Each of four small motors in a toy quadcopter drives its rotor through a 24-tooth acetal crown gear, module 0.3, 20°, and must turn about 2.7 times as fast as the rotor. The motor shaft is 1.0 mm thick and stands 5 mm out of the motor's face, with a 0.5 mm collar at its foot; the crown's teeth cross it 2.7 to 3.4 mm from that face, their tips 1.2 mm and their roots 1.85 mm from the shaft's axis. A wall of the arm, with a 2.8 mm hole round the collar, reaches 1.14 mm from the motor's face. The piece carries up to 0.83 mN·m and runs at about 45,000 rpm under load; 800,000 are needed a year.

A ratio of 2.7 against 24 teeth means 9 teeth, 2.67 to 1.

Nylon, PA6, runs well against acetal, and moulding gives teeth and bore in one step. Both are formed in the same mould half, so that they run true.

- The tips reach 1.7 mm radius, 0.15 mm short of the crown's roots. The root radius is 1.07 mm, 0.13 mm clear of its tips.
- The teeth are 0.5 mm thick at the pitch circle, a little more than half the pitch, to strengthen this small wheel. The force is 0.83/1.35 = 0.6 N. At a tip it bends the 0.43 mm root, over 0.7 mm of face, with about 18 MPa.
- The length of 2.6 mm covers the crown's teeth with room at both ends, 1.2 and 0.7 mm, when the pinion stands 1.5 mm from the motor's face. It must be pressed on to that place, 0.36 mm clear of the arm's wall: home on the collar, it would run 0.64 mm into the wall and leave 0.3 mm of the crown's teeth uncovered.
- The bore is 0.95 mm, +0.025/−0.04, and grips the shaft by 0.025 to 0.09 mm. A countersink on the motor's side guides it on.

CAD program (build123d, mm):

```python
"""Pinion. z = 0 is its end toward the motor, 1.5 mm from the motor's face."""

from math import acos, cos, degrees, radians, sin, tan
from build123d import *

MOTOR_SHAFT_D = 1
MODULE = 0.3
PRESSURE_ANGLE = 20
PINION_TEETH = 9
PINION_TIP_R = 1.7
PINION_ROOT_R = 1.07
PINION_TOOTH = 0.5
PINION_L = 2.6
PINION_BORE = 0.95


def polar(r, angle):
    return r * cos(radians(angle)), r * sin(radians(angle))


PITCH_R = MODULE * PINION_TEETH / 2
BASE_R = PITCH_R * cos(radians(PRESSURE_ANGLE))


def half_tooth(r):
    """Half the angle that a pinion tooth takes up at the radius r, in radians; radial under the base circle."""
    involute = lambda at: tan(acos(BASE_R / at)) - acos(BASE_R / at)
    return PINION_TOOTH / 2 / PITCH_R + involute(PITCH_R) - involute(max(r, BASE_R))


radii = [BASE_R + (PINION_TIP_R - BASE_R) * k / 4 for k in range(5)]
with BuildSketch() as tooth:
    with BuildLine():
        flank = [polar(r, degrees(half_tooth(r))) for r in radii]
        Spline(*flank)
        Line(polar(PINION_ROOT_R - 0.1, degrees(half_tooth(0))), flank[0])
        mirror(about=Plane.XZ)
        for x, y in (flank[-1], polar(PINION_ROOT_R - 0.1, degrees(half_tooth(0)))):
            Line((x, y), (x, -y))
    make_face()
with BuildPart() as pinion:
    with BuildSketch():
        Circle(PINION_ROOT_R)
        with PolarLocations(0, PINION_TEETH):
            add(tooth.sketch)
    extrude(amount=PINION_L)
    with Locations(Plane.XY.rotated((180, 0, 0))):
        CounterSinkHole(PINION_BORE / 2, MOTOR_SHAFT_D / 2 + 0.1, None, 90)

result = pinion.part
```
